We need a seal between the floor of a robotic mower's tub and its battery hatch. Rain, hose water and wet grass reach it from below, and the battery and electronics behind it must stay dry to IP66.

All positions are from the hatch's centre. The opening in the floor is 92 x 236 mm with corners of 5 mm. The hatch is 124 x 268 mm with corners of 12 mm. Eight round spacers on the hatch, 7 mm in diameter, keep it 2 mm from the floor. They stand at (±55, ±45) and (±37, ±127). A moulding stub up to 6 mm across hangs from the floor at (55, 0). Both faces are flat mouldings that may warp by a few tenths. The hatch is opened only to change the battery. We build 20,000 mowers a year.

The spacers fix the gap at 2 mm, so the seal only has to be thicker than that and soft. I take closed-cell sponge sheet of 3 mm. Squeezed by a third, it follows warped faces without bending the hatch between its screws, and closed cells do not soak up water.

The seal fills the whole band between the opening and the hatch's edge, 16 mm wide all round. Nine holes of 7.4 mm clear the eight spacers and the stub, so nothing holds the sponge off its faces. The spacers lie toward the outside, which leaves 5.3 mm of unbroken sponge between each hole and the opening. Water that creeps in along a screw still meets that strip.

A flat ring with round holes needs no mould. A steel-rule die cuts outline, opening and holes in one stroke.

CAD program (FreeCAD, mm):

```python
"""Hatch seal, drawn unsqueezed. The hatch's centre is at x = -29, y = 0; z is up, and the floor's underside is at z = 72."""

import FreeCAD as App
import Part
from FreeCAD import Vector

SIDES = (1, -1)
FLOOR_LOW = 72
BAY = (-75, 17, 118)
HATCH = (-91, 33, 134)
SEAL_SHEET = 3
HATCH_SCREWS, TUB_SPRUE = [(-84, 45), (26, 45), (-66, 127), (8, 127)], (26, 0)
HATCH_SEAL_HOLES = [*((x, side * y) for x, y in HATCH_SCREWS for side in SIDES), TUB_SPRUE]  # the seal clears the stub of the tub's sprue too
outside = HATCH
opening = BAY
holes = HATCH_SEAL_HOLES
z = FLOOR_LOW

plates = []
for (rear, front, half), corner in ((outside, 12), (opening, 5)):
    plate = Part.makeBox(front - rear, 2 * half, SEAL_SHEET, Vector(rear, -half, z - SEAL_SHEET))
    upright = [e for e in plate.Edges if e.BoundBox.ZLength > SEAL_SHEET / 2]
    plates.append(plate.makeFillet(corner, upright))

seal = plates[0].cut(plates[1])
for x, y in holes:
    seal = seal.cut(Part.makeCylinder(3.7, SEAL_SHEET + 2, Vector(x, y, z - SEAL_SHEET - 1)))

result = seal
Part.show(result)
```
